The left rear corner of a mower's deck hangs on this crank. Its datum is the pivot axis, at the end face of a 22 mm sleeve that an M16 bolt clamps to the crank; depths run inboard from that face.

A tie rod's M8 bolt sits 62 mm from the pivot, at depth 0 to 6. The deck's pin is 200 mm from the pivot, 110 degrees round from the tie bolt toward the rear. There the crank turns on a 12 mm bush, between faces at depths 60.5 and 69.5, and should float 1.5 mm each way.

A gearbox on the frame reaches to depth 41, starting 172 mm behind the pivot. The deck pin's bolt ends at depth 45.5.

Allow 220 N vertically at the deck's pin, twice its share. The crank swings 46 degrees. 600 a year, outdoors.

A straight arm would run into the gearbox, so the long arm steps inboard before it gets there. Two 45° bends, starting about 60 mm from the pivot, move it 62 mm. Its outer face then passes the gearbox with 21 mm to spare, and the pin's bolt with 4.5 mm.

I use 6 mm S235, laser cut in one piece with the short arm and folded with 8 mm inside radii. It fills the 9 mm between the pin's faces but for 1.5 mm each side.

The arm is 40 mm wide. At the 16.5 mm pivot hole, 220 N × 200 mm = 44 N m gives 30 MPa. The sideways step also twists the plate: 220 N × 65 mm = 14 N m, another 33 MPa in shear. Mild steel carries both easily.

The deck's hole is 12.5 mm to turn on its bush, and the tie's is 8.5 mm because its bolt is clamped.

The part in build123d (millimetres):

```python
"""Left rear crank."""

import functools
import math
from build123d import *

BEND_R = {2: 1.5, 3: 3, 4: 4, 5: 8, 6: 8}  # inside bend radius by sheet thickness
CLEAR = {3: 3.4, 4: 4.5, 5: 5.5, 6: 6.6, 8: 9, 10: 11, 12: 13.5, 16: 16.5, 20: 21}  # holes for screws
FLAT = 6
PIN_ARM = 62
LIFT_ARM = 200
LIFT_ANGLE = 20
JOGGLE, JOGGLE_AT = 62, 65
PIN_BORE = 8.5
PIN_HOLE = 12.5
CUT = Mode.SUBTRACT


def side(y):
    """Sketch plane (x, z) at y; a positive extrusion runs toward -y."""
    return Plane.XZ.offset(-y)


def level(z):
    return Plane.XY.offset(z)


def polar(r, angle, centre=(0, 0)):
    return centre[0] + r * math.cos(math.radians(angle)), centre[1] + r * math.sin(math.radians(angle))


def heading(a, b):
    return math.degrees(math.atan2(b[1] - a[1], b[0] - a[0]))


def outline(*corners):
    """A face through corners (u, v), or (u, v, radius) where the corner is rounded."""
    edges, stops = [], []
    for before, corner, after in zip(corners[-1:] + corners[:-1], corners, corners[1:] + corners[:1]):
        come, go = heading(before, corner), heading(corner, after)
        turn = (go - come + 180) % 360 - 180
        r = corner[2] if len(corner) > 2 else 0
        back = r * math.tan(math.radians(abs(turn) / 2))
        stops.append((polar(-back, come, corner), polar(back, go, corner)))
        if r:
            edges.append(Edge.make_tangent_arc(stops[-1][0], polar(1, come), stops[-1][1]))
    edges += [Edge.make_line(a[1], b[0]) for a, b in zip(stops, stops[1:] + stops[:1]) if math.dist(a[1], b[0]) > 1e-6]
    return Face(Wire(edges))


def loop(*circles):
    """The closed line round circles (u, v, radius), taken anticlockwise; a negative radius is passed on its other side."""
    normals = [heading(a, b) - 90 + math.degrees(math.asin((a[2] - b[2]) / math.dist(a[:2], b[:2]))) for a, b in zip(circles, circles[1:] + circles[:1])]
    edges = []
    for k, (c, after) in enumerate(zip(circles, circles[1:] + circles[:1])):
        start, end = normals[k - 1], normals[k]
        wrap = (end - start) % 360 if c[2] > 0 else -((start - end) % 360)
        edges.append(Edge.make_three_point_arc(*(polar(c[2], start + wrap * f, c) for f in (0, 0.5, 1))))
        edges.append(Edge.make_line(polar(c[2], end, c), polar(after[2], end, after)))
    return Wire(edges)


def around(*circles):
    return Face(loop(*circles))


def folded(t, *points):
    """Section of a sheet t thick with its bends; points follow one face, and the metal lies to their left."""
    ways = [heading(a, b) for a, b in zip(points, points[1:])]
    near, far = [points[0]], [polar(t, ways[0] + 90, points[0])]
    for corner, come, go in zip(points[1:], ways, ways[1:]):
        turn = (go - come + 180) % 360 - 180
        near.append((*corner, BEND_R[t] + t * (turn > 0)))
        far.append((*polar(t / math.cos(math.radians(turn / 2)), come + turn / 2 + 90, corner), BEND_R[t] + t * (turn < 0)))
    return outline(*near, points[-1], polar(t, ways[-1] + 90, points[-1]), *far[::-1])


def prism(plane, amount, *faces):
    """An extrusion of faces from a plane, to add to a piece or take from it."""
    with BuildPart() as body:
        with BuildSketch(plane):
            add(faces)
        extrude(amount=amount)
    return body.part


def discs(d, *centres):
    return [Pos(*c) * Face(Wire.make_circle(d / 2)) for c in centres]


@functools.cache
def make_left_rear_crank():
    """The long arm lies along -x, and is joggled toward -y to pass the gearbox."""
    top, half = polar(PIN_ARM, 90 - LIFT_ANGLE), 20
    with BuildPart() as crank:
        with BuildSketch(level(-half)):  # arm
            add(folded(FLAT, (-45, 0), (-JOGGLE_AT, 0), (-JOGGLE_AT - JOGGLE, -JOGGLE), (-LIFT_ARM - 16, -JOGGLE)))
        extrude(amount=2 * half)
        fillet(crank.edges().filter_by(Axis.Y).group_by(Axis.X)[0], 16)
        with BuildSketch(side(0)):
            add(outline((-45, -half), (0, -half), (0, half), (-45, half)))
            add(around((0, 0, half), (*top, 15)))
        extrude(amount=FLAT)
        add(prism(side(0), JOGGLE + FLAT, *discs(CLEAR[16], (0, 0)), *discs(PIN_BORE, top), *discs(PIN_HOLE, (-LIFT_ARM, 0))), mode=CUT)
    return crank.part


result = make_left_rear_crank()
```
